Design the tread of a free roller for a toy car's wheel that can also slide sideways. Seven of them make up the wheel's 33 mm radius; each axis is 25.5 mm from the axle, leaning 45 degrees. The tread goes round a hard acetal core, 32.9 mm long and 4.3 mm thick, with a hexagonal collar in the middle, 6 mm across flats and 2 mm long. The core must stand out at both ends to run against hub faces 33.2 mm apart. The tread needs grip on smooth floors, must never turn on its core, and may carry 19 N. With 28 in each car, that is 2.8 million a year.

Grip asks for a soft material, and 2.8 million a year for one shot without assembly, so TPE is moulded straight over the core. The hexagonal collar is buried in it and keys the two together even if the bond fails.

The shape comes from the wheel. At its middle the roller must reach 33 − 25.5 = 7.5 mm from its own axis. Toward the ends a leaning axis moves away from the axle, so the tread thins to 5.3 mm and the wheel stays round. At 32 mm long it leaves the core 0.45 mm proud at each end, and the soft tread does not rub on the hub.

Eight grooves, up to 1.1 mm deep, run lengthwise from each side of a plain 3.4 mm middle band, where the mould parts. Each end is hollowed 11 mm deep round the core, which saves material and lets the ends cool faster. The middle 10 mm stays solid, with up to 5.35 mm of TPE round the core; this lump cools slowest and sets the moulding cycle. The price is softer ends, to be tested under load.

CAD program (CadQuery, mm):

```python
"""Roller."""

import math
import cadquery as cq

WHEEL_R = 33
DRAFT = 1  # degrees
RIB_DRAFT = 0.6  # degrees
LEAD_IN = 0.4
ROLLER_CIRCLE = 25.5
ROLLER_L = 32
ROLLER_R, ROLLER_END_R = WHEEL_R - ROLLER_CIRCLE, 5.3  # the barrel that makes the wheel round
CORE_D, CORE_L, CORE_END, CORE_KEY = 4.3, 32.9, 3.4, (6, 2)  # the hard core that the tread is moulded on: its ends take the thrust, a hexagon keys it
ROLLER_HOLLOW = (3.8, 11)  # cored out of each end, round the core: radius and depth
GROOVES, GROOVE_W, GROOVE_DEPTH, GROOVE_BAND = 8, 1.8, 1.1, 3.4


def slope(degrees):
    return math.tan(math.radians(degrees))


def core_blank():
    """The roller's core without its bore."""
    (across, thick), end = CORE_KEY, CORE_L / 2
    corners = 2 / math.sqrt(3)  # a hexagon's size over corners for each mm across flats
    key = (
        cq.Workplane("XY")
        .polygon(6, across * corners)
        .workplane(offset=thick / 2)
        .polygon(6, (across - thick * slope(DRAFT)) * corners)
        .loft(ruled=True)
    )
    return (
        cq.Workplane("XZ")
        .polyline([(0, 0), (CORE_D / 2, 0), (CORE_D / 2 - end * slope(RIB_DRAFT), end - LEAD_IN), (CORE_END / 2, end), (0, end)])
        .close()
        .revolve(360, (0, 0, 0), (0, 1, 0))
        .union(key)
        .mirror("XY", union=True)
    )


end = ROLLER_L / 2
radius, deep = ROLLER_HOLLOW
hollow = cq.Workplane(
    obj=cq.Solid.makeCone(radius, radius - deep * slope(RIB_DRAFT), deep, cq.Vector(0, 0, end), cq.Vector(0, 0, -1))
)
groove = (
    cq.Workplane("XY", origin=(ROLLER_R - GROOVE_DEPTH + 1.5, 0, GROOVE_BAND / 2))
    .placeSketch(cq.Sketch().rect(3, GROOVE_W).vertices().fillet(0.4))
    .extrude(end, taper=-0.5)
)
roller = (
    cq.Workplane("XZ")
    .moveTo(0, -end)
    .lineTo(ROLLER_END_R, -end)
    .threePointArc((ROLLER_R, 0), (ROLLER_END_R, end))
    .lineTo(0, end)
    .close()
    .revolve(360, (0, 0, 0), (0, 1, 0))
    .faces("|Z")
    .edges()
    .fillet(0.7)
)
for k in range(GROOVES):
    cutter = groove.rotate((0, 0, 0), (0, 0, 1), 360 * k / GROOVES)
    roller = roller.cut(cutter).cut(cutter.mirror("XY"))
roller = roller.cut(hollow).cut(hollow.mirror("XY")).cut(core_blank())

result = roller
```
